- Some pilots add an upright antenna on 1.13 mm cable to their small quadcopter. This part holds it at the rear of the electronics, and stands empty otherwise.
- It sits on a rubber post round the rear M2 screw, under a nut 4 across flats and 1.6 high that squeezes it with about 5 N.
- Datum: the screw's axis and the top of the rubber; nose toward −y, sizes in mm.
- A wire socket on the board below begins 3.45 from the axis, toward −x and −y at 45°, and runs on 8 in that direction. It reaches 1.45 to the −x, +y side of that line and 2.75 to the other. It rises 0.4 above the datum. The board moves on its rubber, so leave at least 0.5 over the socket. Straight behind the screw, toward +y, the board ends 2.9 from the axis.
- The nut must turn freely with the part in place.
- 200 a year.

Nothing here carries real load, so the part is as small as the nut and the cable allow. It is printed in PA12 powder, standing on its foot, with no supports.

The foot is 1.3 thick and 4.2 across round a 2.2 hole, which leaves 1 mm of wall. A 3.2 wide strip joins it to a square post of the same width, 4.1 from the screw. At that distance the nut's corners pass the post by 0.2. The post rises 1.7 above the nut, so the nut is turned with a flat spanner and not a socket driver.

The post is 4.6 high with a 1.5 bore right through, an easy fit for the 1.13 cable.

The post stands straight behind the screw, at (0, 4.1). Over the wire socket, a step of 1.1 in its underside would leave only 0.7, and the 1.13 cable could not enter the bore from below. Behind the screw the bore opens 0.45 beyond the board's edge, and the cable comes up into it from below. The foot ends 1.35 short of the wire socket, so the underside is flat.

The part in FreeCAD (millimetres):

```python
"""Antenna guide."""

import FreeCAD as App
import Part
from FreeCAD import Vector

STACK_HOLE = 2.2
FOOT_R = 2.1
FOOT_T = 1.3
BOX_EDGE = 0.6
POST_AT, POST_W, POST_H, POST_BORE = Vector(0, 4.1, 0), 3.2, 4.6, 1.5  # behind the board's edge, so that the cable comes up from below

# foot under the rear nut
foot = Part.makeCylinder(FOOT_R, FOOT_T)
arm = Part.makeBox(POST_W, POST_AT.y, FOOT_T, Vector(-POST_W / 2, 0, 0))

post = Part.makeBox(POST_W, POST_W, POST_H, POST_AT - Vector(POST_W / 2, POST_W / 2, 0))
uprights = [e for e in post.Edges if abs(e.CenterOfMass.z - POST_H / 2) < 0.01]
post = post.makeFillet(BOX_EDGE, uprights)
top_edges = [e for e in post.Edges if e.CenterOfMass.z > POST_H - 0.01]
post = post.makeFillet(BOX_EDGE / 2, top_edges)

guide = foot.fuse(arm).removeSplitter().fuse(post).removeSplitter()
guide = guide.cut(Part.makeCylinder(STACK_HOLE / 2, FOOT_T + 2, Vector(0, 0, -1)))
guide = guide.cut(Part.makeCylinder(POST_BORE / 2, POST_H + 2, POST_AT - Vector(0, 0, 1)))

result = guide
Part.show(result)
```
